The cover at the back of a servo motor protects the resolver and the turning shaft end, and comes off for service. Heights are from the housing's seat face, diameters about the shaft axis.

Under it stand a retainer 76 mm across, up to 11.8 mm; screw heads out to 70 mm across, up to 16.5 mm; loose wires up to 16.7 mm; and the shaft end, 15 mm across, up to 18 mm. It sits on a rubber gasket, 85 to 105 mm across and 0.8 mm thick when squeezed, in a recess 112.5 mm across. Four M3 screws with 5.5 mm heads hold it on a 95.5 mm circle, the first at 45°.

Expect knocks in handling, 110 °C at the seat, and IP54. Yearly need: 1,500.

This is a shallow round cup with a flange, which suits deep drawing. The blank is about 130 mm across for a cup of 81.5 mm mean diameter, a ratio of 1.6, so one draw is enough. DC01 at 1.5 mm draws well, stands knocks and takes paint.

The cup is 83 mm outside and 80 mm inside, 2 mm clear of the retainer all round. Its height of 19.7 mm puts the inside of the top 19 mm above the seat with the gasket squeezed, 1 mm clear of the shaft end.

The rim is 103.5 mm across. Its 3 mm root radius ends at 89 mm, and the screw heads begin at 90 mm, so they sit on flat metal. The top edge has a 4.5 mm radius. Four 3.4 mm holes are pierced after the draw, so that drawing cannot pull them out of place.

CAD program (CadQuery, mm):

```python
"""Cap. z = 0 is the underside of the rim, 0.8 above the housing's seat face with the gasket squeezed; the top is at +z."""

import cadquery as cq

CAP_D, CAP_RIM_D, CAP_H, CAP_T = 83, 103.5, 19.7, 1.5
CAP_EDGE_R, CAP_ROOT_R = 4.5, 3
CAP_PCD, CAP_SCREWS = 95.5, 4
CLEAR = {2.5: 2.8, 3: 3.4, 4: 4.5, 8: 9}

wall_r = CAP_D / 2
edge_r, edge_z = wall_r - CAP_EDGE_R, CAP_H - CAP_EDGE_R
root_r, root_z = wall_r + CAP_ROOT_R, CAP_T + CAP_ROOT_R

cap = (
    cq.Workplane("XZ")
    # outside, from the axis to the rim
    .moveTo(0, CAP_H)
    .lineTo(edge_r, CAP_H)
    .tangentArcPoint((wall_r, edge_z), relative=False)
    .lineTo(wall_r, root_z)
    .tangentArcPoint((root_r, CAP_T), relative=False)
    .lineTo(CAP_RIM_D / 2, CAP_T)
    # inside, from the rim back to the axis
    .lineTo(CAP_RIM_D / 2, 0)
    .lineTo(root_r, 0)
    .tangentArcPoint((wall_r - CAP_T, root_z), relative=False)
    .lineTo(wall_r - CAP_T, edge_z)
    .tangentArcPoint((edge_r, CAP_H - CAP_T), relative=False)
    .lineTo(0, CAP_H - CAP_T)
    .close()
    .revolve(360, (0, 0, 0), (0, 1, 0))
)

screw_holes = (
    cq.Workplane("XY")
    .polarArray(CAP_PCD / 2, 45, 360, CAP_SCREWS)
    .circle(CLEAR[3] / 2)
    .extrude(CAP_T)
)

result = cap.cut(screw_holes)
```
